Closing the lower end of a massage head, this part also guides the plunger that carries the electrode. Heights are from the head's open end, upward into a 112 mm bore. Three 6 mm shafts end at 2.5 mm, each with an M3 thread, 42 mm from the axis at 45°, 165° and 285°.

The acetal plunger is 39.75 mm in diameter, and its upper end slides in a second 40 mm land, at 51 to 59 mm. Its shoulder rests on this part at 13 mm with 40 N, and it slides up 5 mm from there. An O-ring on it, at 2.5 mm when at rest, must wipe the guide throughout to keep gel out. A push on the electrode's edge puts about 80 N sideways on the guide. A 3 × 6 mm pointer pin stands out below, 52 mm from the axis at −90°. 300 a year.

Guide, stop and lid share one axis, so they are one turned piece of 6061. Hard anodising gives the greased acetal a smooth land that doesn't wear, and stands the gel.

The disc is 2.5 mm thick and 111.8 mm across, so it ends flush with the head and rests on the three shafts. Countersunk M3 screws go up into them and leave no heads to catch a towel; only the pointer pin stands out, by 3.5 mm.

A collar 47 mm outside rises to 13 mm, where the plunger's shoulder comes to rest. Its 40 mm bore gives 0.25 mm of play. At that height the O-ring stays inside the bore over the whole stroke, from 2.5 to 7.5 mm, and with the upper land keeping the plunger upright, this one is long enough to take the sideways push without an edge digging in.

The pointer pin's hole is reamed to 2.98 mm, so the press fit alone holds it.

The part in CadQuery (millimetres):

```python
"""Head cover. The head's open end lies at z = -126, and z points up into the head."""

import cadquery as cq

LEAD = 0.5  # lead-in chamfer
CLEAR = {3: 3.4, 4: 4.5, 5: 5.5, 6: 6.6, 8: 9}
FLAT_HEAD = {3: 6.72, 4: 8.96, 5: 11.2}

HEAD_D = 118
HEAD_END = -126
HEAD_WALL = 3
HEAD_BORE = HEAD_D - 2 * HEAD_WALL
COVER_T = 2.5
SLIDE_D = 40
TOWER_D = 47
POINTER, POINTER_PLACE = (3, 6), (0, -52)  # a pin under the head, by which its tool point is taught
POINTER_SEAT = POINTER[0] - 0.02  # reamed undersize: the press fit alone holds the pin
COVER_COLLAR = (TOWER_D, 13)
INSULATOR_FOOT = HEAD_END + COVER_COLLAR[1]

bore_r, rim_r, collar_r = SLIDE_D / 2, (HEAD_BORE - 0.2) / 2, COVER_COLLAR[0] / 2
cover_top = HEAD_END + COVER_T

body = (
    cq.Workplane("XZ")
    .moveTo(bore_r + LEAD, HEAD_END)
    .lineTo(rim_r - 0.3, HEAD_END)
    .lineTo(rim_r, HEAD_END + 0.3)
    .lineTo(rim_r, cover_top - LEAD)
    .lineTo(rim_r - LEAD, cover_top)
    .lineTo(collar_r + 1, cover_top)
    .tangentArcPoint((collar_r, cover_top + 1), relative=False)
    .lineTo(collar_r, INSULATOR_FOOT - 0.3)
    .lineTo(collar_r - 0.3, INSULATOR_FOOT)
    .lineTo(bore_r + 1, INSULATOR_FOOT)
    .lineTo(bore_r, INSULATOR_FOOT - 1)
    .lineTo(bore_r, HEAD_END + LEAD)
    .close()
    .revolve(360, (0, 0, 0), (0, 1, 0))
)

# clearance holes for ISO 10642 screws, sunk from the open end
underside = cq.Workplane(cq.Plane(origin=(0, 0, HEAD_END), xDir=(1, 0, 0), normal=(0, 0, -1)))
cover = (
    body.copyWorkplane(underside)
    .polarArray(42, -45, 360, 3)
    .cskHole(CLEAR[3], FLAT_HEAD[3] + 2 * 0.1, 90)
)

cover = (
    cover.copyWorkplane(cq.Workplane("XY", origin=(0, 0, cover_top)))
    .pushPoints([POINTER_PLACE])
    .hole(POINTER_SEAT, COVER_T)
)

result = cover
```
